Index fingers work two keys on the upper edge of a toy's remote: speed and flip. Each is a cap over a side-acting switch.

- Opening: 19.5 x 7.5 mm with 2 mm corners, in a 1.5 mm wall. The joint between the remote's two shells runs through it, lengthwise.
- Plunger: 3.5 mm in diameter, in the middle of the opening. It ends 1.2 mm outside the wall's outer face, moves 0.25 mm and takes 1.6 N.
- The switch's body begins 4.5 mm inside that outer face.
- The cap is put on the plunger first; then the shells close round it.
- It can't be pulled out or shaken out afterwards.
- It must work when pressed away from its middle.
- 400,000 needed each year.

Since the shells close round the key, it can be wider inside than its opening. I make it an ABS moulding, 19 x 7 mm and 6 mm deep, with 0.25 mm of play all round, standing 2.4 mm proud with rounded edges.

A tab at each end brings the inner width to 20.4 mm, 0.45 mm more than the opening on either side. The tabs lie 0.4 mm behind the wall, so the key is trapped but free to move. Its inner edge stays 0.9 mm off the switch's body at rest, more than the 0.25 mm stroke.

A finger often presses near one end. The cap then rocks by about 2° until the tab at its other end meets the wall, and from there it works as a lever that pushes the plunger in. At full stroke it leans by about 3°; the plunger's bore, 4.8 mm deep, has play for about 4°, so it doesn't bind. A chamfer leads the plunger in. Pockets on both sides of the bore leave 1.2 mm outer walls and a 1.2 mm roof. Between the bore, each pocket and the long sides the plastic is still about 2.4 mm thick, so slight sink marks can show there; a fine texture in the mould makes them hard to see.

The model, in OpenSCAD:

```openscad
// Shoulder key. z = 0 is its inner edge, 3.6 mm inside the wall's outer face; z points out of the remote, x along the opening.

$fn = 96;
eps = 0.01;

DRAFT = 1;  // on plastic walls
LEAD_IN = 0.3;
KEY_RIM = 0.7;
SHOULDER_RIM_H = 1.7;
PLUNGER_PLAY = 0.15;
SHOULDER_KEY = [19, 7, 6];
TACT_KNOB_D = 3.5;
CORNER_R = 2;
TOP_FILLET = 1;

wide = SHOULDER_KEY[0];
high = SHOULDER_KEY[1];
deep = SHOULDER_KEY[2];

function lean(height, angle = DRAFT) = height * tan(angle);

// A round boss or core pin, d across at z0, drafted toward z1.
module post(d, z0, z1) {
    translate([0, 0, z0])
        cylinder(h = z1 - z0, r1 = d / 2, r2 = d / 2 - lean(z1 - z0));
}

// A rib, wall or pocket with that outline at z0, drafted toward z1.
module block(x0, x1, y0, y1, z0, z1, radius) {
    hull()
        for (x = [x0 + radius, x1 - radius], y = [y0 + radius, y1 - radius])
            translate([x, y, 0])
                post(2 * radius, z0, z1);
}

// A drafted corner of the key, its top edge rounded.
module key_corner() {
    steps = 24;
    arc_x = CORNER_R - lean(deep - TOP_FILLET) - TOP_FILLET / cos(DRAFT);
    arc = [
        for (i = [0 : steps])
            let (a = DRAFT + (90 - DRAFT) * i / steps)
                [arc_x + TOP_FILLET * cos(a), deep - TOP_FILLET + TOP_FILLET * sin(a)]
    ];
    rotate_extrude()
        polygon(concat([[0, 0], [CORNER_R, 0]], arc, [[0, deep]]));
}

module key_body() {
    hull()
        for (x = [-1, 1], y = [-1, 1])
            translate([x * (wide / 2 - CORNER_R), y * (high / 2 - CORNER_R), 0])
                key_corner();
}

difference() {
    union() {
        key_body();
        block(-wide / 2 - KEY_RIM, wide / 2 + KEY_RIM, -2, 2, 0, SHOULDER_RIM_H, 0.5);
    }
    for (side = [0, 1])
        mirror([side, 0, 0])
            block(TACT_KNOB_D / 2 + 1.4, wide / 2 - 1.2, 1.2 - high / 2, high / 2 - 1.2, -eps, deep - 1.2, 0.8);
    post(TACT_KNOB_D + 2 * PLUNGER_PLAY + 0.1, -eps, deep - 1.2);
    translate([0, 0, -eps])
        cylinder(
            h = LEAD_IN + PLUNGER_PLAY + eps,
            r1 = TACT_KNOB_D / 2 + PLUNGER_PLAY + LEAD_IN + eps,
            r2 = TACT_KNOB_D / 2
        );
}
```
